- Closes the sensor and electronics of a flow controller against touch and draughts. Goes on from above, last.
- Datum: centre of its rim on the gas block, x toward the inlet, mm. The block is 38.1 deep.
- A valve block stands at x −24.8. A coil lug 6.5 wide reaches in from it to x −22.8, its top at z 28.
- Circuit board: 42 wide, at y −11.6, shoulders at z 98.6. A tab 27.6 × 1.6 goes on up to z 111.6, and a cable socket needs its last 8 mm. Rubber, 1 thick, goes round the tab's edges.
- Rear bracket: face at y 18.25, M3 threads at x ±9, z 15.
- Four trimmers face the rear at x ±4.5 and ±13.5, z 60.6; a screwdriver must reach them.
- Overall depth at most 45 with screw heads.
- 3,000 a year. The shop's one press can't form tight corners on deep work.

A can without seams keeps draughts out and needs no corners closed by hand, so I draw it from 0.8 mm 3003 aluminium. It measures 47.6 × 38.1 × 101.6 mm, flush with the gas block front and back, and leaves 2.2 mm above the board's shoulders.

The press decides the corners: R6.5 on the upright ones, which take the full depth, and R4.5 round the top. Even so one draw can't reach this depth. The blank is about 150 mm across before any flange, 3.2 times the 47.6 mm circle that equals the can's section, and a first draw gives about 1.8. So the can takes four draws from soft sheet, annealed between them: 1.8 × 1.3 × 1.2 × 1.2 = 3.4. That leaves little margin, and a wide flange is trimmed off.

All openings are pierced after drawing, so they stay true. The top has a slot of 29.6 × 3.6 mm for the tab and its rubber. The valve side has a notch 8 mm wide and 31 mm high, open at the rim, so the cover can pass down over the coil's lug. The back has two 3.4 mm screw holes and four of 4 mm for the trimmers. Gloss black paint finishes it.

The part in FreeCAD (millimetres):

```python
"""Cover."""

import FreeCAD as App
import Part
from FreeCAD import Vector

M3_CLEAR = 3.4
BODY_W = 38.1
BODY_H = 25.4
COVER_X, COVER_L, COVER_H, COVER_R = 14.7, 47.6, 101.6, 4.5
COVER_CORNER = 6.5  # the upright corners, 2 fuller than the top's edge so that the press draws this depth
COVER_T, COVER_Z = 0.8, BODY_H + 0.05  # the rim stands on the body, on its paint
NOTCH_W, NOTCH_H = 8, 31  # for the bobbin's lug
BOARD_Y = -11.6
BOARD_T = 1.6
TAB_W = 27.6
GUIDE_WEB = 1
POST_HOLES = [(-9, 15), (9, 15)]
TRIMMERS, TRIMMER_HOLE = [(COVER_X + (1.5 - k) * 9, 86) for k in range(4)], 4  # x, z of span, zero, linearity and response
SLOT_L, SLOT_W = TAB_W + 2 * GUIDE_WEB, BOARD_T + 2 * GUIDE_WEB
TRIMMER_HOLES = [(x - COVER_X, z - COVER_Z) for x, z in TRIMMERS]


def can(inset):
    """The cover's outer form, or what lies inset from it."""
    length, width, height = COVER_L - 2 * inset, BODY_W - 2 * inset, COVER_H - inset
    form = Part.makeBox(length, width, height, Vector(-length / 2, -width / 2, 0))
    uprights = [e for e in form.Edges if e.BoundBox.ZLength > height / 2]
    form = form.makeFillet(COVER_CORNER - inset, uprights)
    top = [e for e in form.Edges if e.CenterOfMass.z > height - 0.01]
    return form.makeFillet(COVER_R - inset, top)


def hole(x, z, diameter):
    """A hole's cutter, through the wall at +y."""
    return Part.makeCylinder(diameter / 2, 2 * COVER_T, Vector(x, BODY_W / 2, z), Vector(0, -1, 0))


cover = can(0).cut(can(COVER_T))

slot = Part.makeBox(SLOT_L, SLOT_W, 4 * COVER_T,
                    Vector(-SLOT_L / 2, BOARD_Y - SLOT_W / 2, COVER_H - 2 * COVER_T))
cover = cover.cut(slot)

x0, r = -COVER_L / 2, NOTCH_W / 2
left, right = Vector(x0, -r, NOTCH_H - r), Vector(x0, r, NOTCH_H - r)
notch = Part.Wire([
    Part.makePolygon([left, Vector(x0, -r, -r), Vector(x0, r, -r), right]).Edges[0],
    Part.makeLine(Vector(x0, -r, -r), Vector(x0, r, -r)),
    Part.makeLine(Vector(x0, r, -r), right),
    Part.Arc(right, Vector(x0, 0, NOTCH_H), left).toShape(),
])
cover = cover.cut(Part.Face(notch).extrude(Vector(2 * COVER_T, 0, 0)))

for x, z in POST_HOLES:
    cover = cover.cut(hole(x, z, M3_CLEAR))
for x, z in TRIMMER_HOLES:
    cover = cover.cut(hole(x, z, TRIMMER_HOLE))  # a driver reaches the trimmers from behind

result = cover
Part.show(result)
```
